A plough's skid hangs from its leg on a pin held in two upright lugs, one each side of the leg. Take the pin's centre as datum. The lug holds a round boss of 150 mm diameter there and stands on the skid's sole, whose top is 250 mm lower. Behind, it meets a solid tail bar 990 mm from the datum; ahead, the sole ends at 930 mm. Two 60 mm square bars run from lug to lug as stops for the leg, centred 273 mm behind and 139 below the datum, and 270 ahead and 145 below. Each lug carries 40 kN in sea water. Eight are made a year.

The lug takes a pin load at one point and spreads it along the sole, so it is long and low with its peak just ahead of the pin. It is S355 plate, 19 mm thick, plasma-cut in one piece.

The foot is 1900 mm long, from the tail bar to 20 mm short of the sole's front end. The hole is 150.2 mm, a close fit on the boss for welding, and a radius of 115 mm round it leaves about 40 mm of plate.

The outline stays above both stop bars, so each can be welded to the lug all round. Ahead of the pin it rises to a rounded shoulder, then falls to 90 mm deep at 510 mm from the pin.

With 40 kN spread over the foot, 21 N/mm acts on the rear 570 mm. The section that holds it, 75 mm deep at 420 mm behind the pin, then bears about 190 MPa, without help from the sole.

The model, in build123d:

```python
"""Skid lug. Corners are (forward, up) from the plough's own origin, level with the sole's underside; the plate is then drawn flat about the pin's centre, with x forward and y up."""

import math
from build123d import *

def polar(centre, radius, angle):
    return centre[0] + radius * math.cos(math.radians(angle)), centre[1] + radius * math.sin(math.radians(angle))


def bearing(a, b):
    return math.degrees(math.atan2(b[1] - a[1], b[0] - a[0]))


def tangent(a, b):
    """Both ends of the straight edge from one corner of an outline to the next."""
    ra, rb = (*a, 0)[2], (*b, 0)[2]
    normal = bearing(a, b) + math.degrees(math.asin((ra - rb) / math.dist(a[:2], b[:2]))) - 90
    return polar(a, ra, normal), polar(b, rb, normal)


T10 = 9.53
T19 = 19.05
WELD_GAP = 0.1  # a plate is drawn and cut closed round its boss or tube; the fitter dresses the hole to a root gap of 1
BOSS_D = 150
BOSS_HOLE = BOSS_D + 2 * WELD_GAP
SKID_PIN = (2570, 260)
SKID_TAIL = 1430
SKID_HEEL = (150, 80)  # a solid bar across the tail balances the long nose, so that a free skid hangs with its nose a little up
SKID_LUG = [(*SKID_PIN, 115), (2380, 215), (2260, 165), (2150, 85), (SKID_TAIL + SKID_HEEL[0], 70), (SKID_TAIL + SKID_HEEL[0], T10), (3480, T10), (3480, 70), (3080, 100), (2745, 375, 55)]


def local(point, corners):
    return point[0] - corners[0][0], point[1] - corners[0][1]


def outline(corners, holes=()):
    """The face of a plate, with round holes (u, v, diameter)."""
    edges = [[local(p, corners) for p in tangent(a, b)] for a, b in zip(corners, [*corners[1:], corners[0]])]
    with BuildSketch() as sketch:
        with BuildLine():
            for (start, end), (onward, _) in zip(edges, [*edges[1:], edges[0]]):
                Line(start, end)
                if math.dist(end, onward) > 0.001:
                    TangentArc(end, onward, tangent=polar((0, 0), 1, bearing(start, end)))
        make_face()
        for hole in holes:
            with Locations(local(hole, corners)):
                Circle(hole[2] / 2, mode=Mode.SUBTRACT)
    return sketch.sketch


with BuildPart() as part:
    extrude(outline(SKID_LUG, [(*SKID_PIN, BOSS_HOLE)]), T19 / 2, both=True)

result = part.part
```
